- Left arm of a toy robot: a hollow arm, bent forward at the elbow, with a hand. A child folds it and fixes it with double-sided tape.
- Datum: middle of the crossbar where it enters the arm; x outward, y back, z up, in mm.
- Crossbar: 10 high, 3 thick, reaching x 12.5. A ridge on it stops the arm at x 0.
- Body wall: x −2.
- Front wheel: 50 across, centre y −11, z −79.7, from x 3.5 outward. It turns, and the arm must stay 3 clear with the crossbar at its lowest and up to 1 of sag.
- Head: does not move with the arm; it reaches out over the shoulder to x 6, its underside at z 25.4 from the crossbar at its lowest.
- Motion: 10 up and down at 250 strokes a minute, 3.4 m/s² at most.
- The arm must not swing on the crossbar.
- 50,000 a year.

What limits this arm is the wheel below it and the head above. The forearm therefore bends 47° forward and the hand 56°, so the hand passes over the front of the tread. It clears it by 5.4 mm, or about 4.6 mm after the sag. The shoulder ends 13 mm above the crossbar's middle, so at the top of the stroke it stands at z 23, 2.4 mm below the head.

The arm is one blank of 0.5 mm printed card, cut and creased on a steel-rule die. It folds to a box 17 mm wide and 24 mm deep, closed with 6 mm tape flaps. The two cheeks run on past the wrist and close to a wedge 1.2 mm thick at the tip, which makes the hand without more pieces.

A slot of 3.1 × 10.1 mm in the inner cheek slides along the crossbar up to the ridge. That alone would let the arm rock, because thin card grips poorly. So the back wall's flap continues as a web across the inside, flat against the crossbar's rear face, and is taped to it. The front wall is closed last, to leave room for fingers.

The model, in FreeCAD:

```python
"""Left arm."""

import FreeCAD as App
import Part
from FreeCAD import Vector
from math import atan2, cos, degrees, radians, sin, tan

CROSSBAR_H = 10
CROSSBAR_T = 3
CARD, CREASE, TAPE, FLAP = 0.5, 0.5, 0.05, 8  # thickness, inner radius of a fold, double-sided tape, tape flaps
LAP = CARD + TAPE
ARM_W = 17
ARM_DEEP = 24
SHOULDER_UP, ELBOW = 13, (-1.5, -17.5)
FOREARM_L, FOREARM_ANGLE, HAND_L, HAND_ANGLE, HAND_GAP, ARM_FLAP = 30, 47, 21, 56, 1.2, 6  # the hands clear the treads by 5


def polar(radius, angle):
    return radius * cos(radians(angle)), radius * sin(radians(angle))


def area(corners, out):
    """Positive if the corners run anticlockwise, seen from the side that out points to."""
    return sum(a.cross(b).dot(out) for a, b in zip(corners, [*corners[1:], corners[0]])) / 2


def inset(corners, amounts, out):
    """An anticlockwise polygon with each edge moved in by its own amount."""
    ways = [(b - a).normalize() for a, b in zip(corners, [*corners[1:], corners[0]])]
    moved = []
    for k, corner in enumerate(corners):
        before, after = ways[k - 1], ways[k]
        moved.append(corner + (after * amounts[k - 1] - before * amounts[k]) * (1 / before.cross(after).dot(out)))
    return moved


class Card:
    """A face of a creased card or strip, given by the corners of its outer side. Further faces are folded from its edges."""

    def __init__(self, corners, out, rounds=None, thickness=CARD):
        self.out = Vector(out).normalize()
        self.corners = [Vector(c) for c in corners]
        if area(self.corners, self.out) < 0:
            self.corners.reverse()
        self.rounds = [(Vector(c), r) for c, r in (rounds or {}).items()]
        self.thickness, self.setbacks, self.folds = thickness, [0] * len(corners), []

    def edge(self, a, b, corners=None):
        """The number of the edge on which a and b lie, and its two ends."""
        count = len(self.corners)
        miss = lambda k: sum(abs(area([self.corners[k], self.corners[(k + 1) % count], p], self.out)) for p in (a, b))
        k = min(range(count), key=lambda k: round(miss(k), 3) * 1e6 + (self.corners[k] - a).Length)
        corners = corners or self.corners
        return k, corners[k], corners[(k + 1) % count]

    def fold(self, *corners, radius=CREASE, rounds=None):
        """A new face whose first two corners lie on an edge of this one."""
        a, b, c = map(Vector, corners[:3])
        k, start, end = self.edge(a, b)
        along = (end - start).normalize()
        onward = along.cross(self.out)
        turned = (c - a - along * (c - a).dot(along)).normalize()
        angle = degrees(atan2(-turned.dot(self.out), turned.dot(onward)))  # positive: away from the outer side
        face = Card(corners, turned.cross(along), rounds, self.thickness)
        self.setbacks[k] = face.setbacks[face.edge(a, b)[0]] = (radius + self.thickness * (angle > 0)) * tan(radians(abs(angle) / 2))
        self.folds.append((face, a, b, angle, radius))
        return face

    def flap(self, a, b, way, width=FLAP, short=(2, 2)):
        """A tape flap with mitred ends, folded toward way from the edge between a and b, less short at each end."""
        a, b, way = Vector(a), Vector(b), Vector(way).normalize() * width
        along = (b - a).normalize()
        a, b = a + along * short[0], b - along * short[1]
        mitre = along * min(width, (b - a).Length / 4)
        return self.fold(a, b, b + way - mitre, a + way + mitre)

    def flat_part(self):
        """What stays flat between the folds."""
        corners = inset(self.corners, self.setbacks, self.out)
        flat = Part.Face(Part.makePolygon([*corners, corners[0]])).extrude(self.out * -self.thickness)
        for corner, radius in self.rounds:
            nearest = min(flat.Edges, key=lambda e: (e.CenterOfMass - corner).Length)
            flat = flat.makeFillet(radius, [nearest])
        return flat

    def creases(self):
        """Each fold: the face beyond it, the two ends of the line where it leaves this face, its angle and its inner radius."""
        for face, a, b, angle, radius in self.folds:
            _, start, end = self.edge(a, b, inset(self.corners, self.setbacks, self.out))
            along = (end - start).normalize()
            beyond = sorted((p - start).dot(along) for p in face.edge(a, b, inset(face.corners, face.setbacks, face.out))[1:])
            yield face, start + along * max(beyond[0], 0), start + along * min(beyond[1], (end - start).Length), angle, radius

    def solid(self):
        inward = self.out * -1
        card, folded = self.flat_part(), []
        for face, start, end, angle, radius in self.creases():
            section = Part.Face(Part.makePolygon([start, end, end + inward * self.thickness, start + inward * self.thickness, start]))
            if angle > 0:
                folded.append(section.revolve(start + inward * (radius + self.thickness), end - start, abs(angle)))
            else:
                folded.append(section.revolve(start - inward * radius, start - end, abs(angle)))
            folded.append(face.solid())
        return card.multiFuse(folded).removeSplitter() if folded else card


def arm_card(side):
    """The origin is the middle of the crossbar's slot, on the inner cheek."""
    half, elbow = ARM_DEEP / 2, Vector(*ELBOW)
    forearm, hand = Vector(*polar(1, -90 - FOREARM_ANGLE)), Vector(*polar(1, -90 - HAND_ANGLE))
    mitre = Vector(half, -half * tan(radians(FOREARM_ANGLE / 2)))
    cuff = Vector(*polar(half / cos(radians(HAND_ANGLE - FOREARM_ANGLE)), -HAND_ANGLE))
    wrist = elbow + forearm * FOREARM_L
    front, back, crook, point = Vector(elbow.x - half, SHOULDER_UP), Vector(elbow.x + half, SHOULDER_UP), elbow - mitre, elbow + mitre
    upper, lower = wrist - cuff, wrist + cuff
    at = lambda x, *points: [(side * x, p.x, p.y) for p in points]
    bend, round_off, down = CREASE + CARD, -mitre.y + 0.5, Vector(0, -1)

    outer = Card(at(ARM_W, front, back, point, lower, upper, crook), (side, 0, 0), {at(ARM_W, point)[0]: half - bend})
    ends = front + Vector(bend, 0), back - Vector(bend, 0)
    shoulder = outer.fold(*at(ARM_W, *ends), *at(0, *ends[::-1]))
    inner = shoulder.fold(*at(0, front, back, point, lower, upper, crook), rounds={at(0, point)[0]: half - bend})
    for cheek, x, far, a, b, way in [
        (outer, ARM_W, LAP, front + down * bend, crook - down * CARD, (0, 1, 0)),
        (inner, 0, ARM_W - LAP, crook + forearm * CARD, upper - forearm * bend, (0, *polar(1, -FOREARM_ANGLE))),
        (inner, 0, ARM_W - LAP, point + forearm * round_off, lower - forearm * bend, (0, *polar(-1, -FOREARM_ANGLE))),
    ]:  # three walls of upper arm and forearm, each taped to the other cheek
        cheek.fold(*at(x, a, b), *at(far, b, a)).flap(*at(far, a, b), way, ARM_FLAP, short=(0, 0))
    a, b = back + down * bend, point - down * round_off
    c, d = (Vector(CROSSBAR_T / 2 + TAPE, p.y) for p in (a, b))
    flap = outer.fold(*at(ARM_W, a, b), *at(LAP, b, a)).fold(*at(LAP, a, b, d, c))  # the back wall, and its flap on the inner cheek
    web = flap.fold(*at(LAP, c, d), *at(ARM_W - LAP, d, c))  # runs on across the arm, and is taped to the crossbar before the front wall is closed
    web.flap(*at(ARM_W - LAP, c, d), (0, 1, 0), ARM_FLAP, short=(0, 0))
    ends = wrist - cuff * (1 - bend / half), wrist + cuff * (1 - bend / half)
    for cheek, x, tip in (outer, ARM_W, (ARM_W + HAND_GAP) / 2), (inner, 0, (ARM_W - HAND_GAP) / 2):  # the hand closes to a wedge
        cheek.fold(*at(x, *ends), *at(tip, *(p + hand * HAND_L for p in ends[::-1])))
    return outer


side = 1

slot_w, slot_h = CROSSBAR_T + 2 * TAPE, CROSSBAR_H + 2 * TAPE
slot = Part.makeBox(2 * CARD, slot_w, slot_h, Vector(-CARD, -slot_w / 2, -slot_h / 2))  # slides freely along the crossbar
limb = arm_card(side).solid().cut(slot)

result = limb.removeSplitter()
Part.show(result)
```
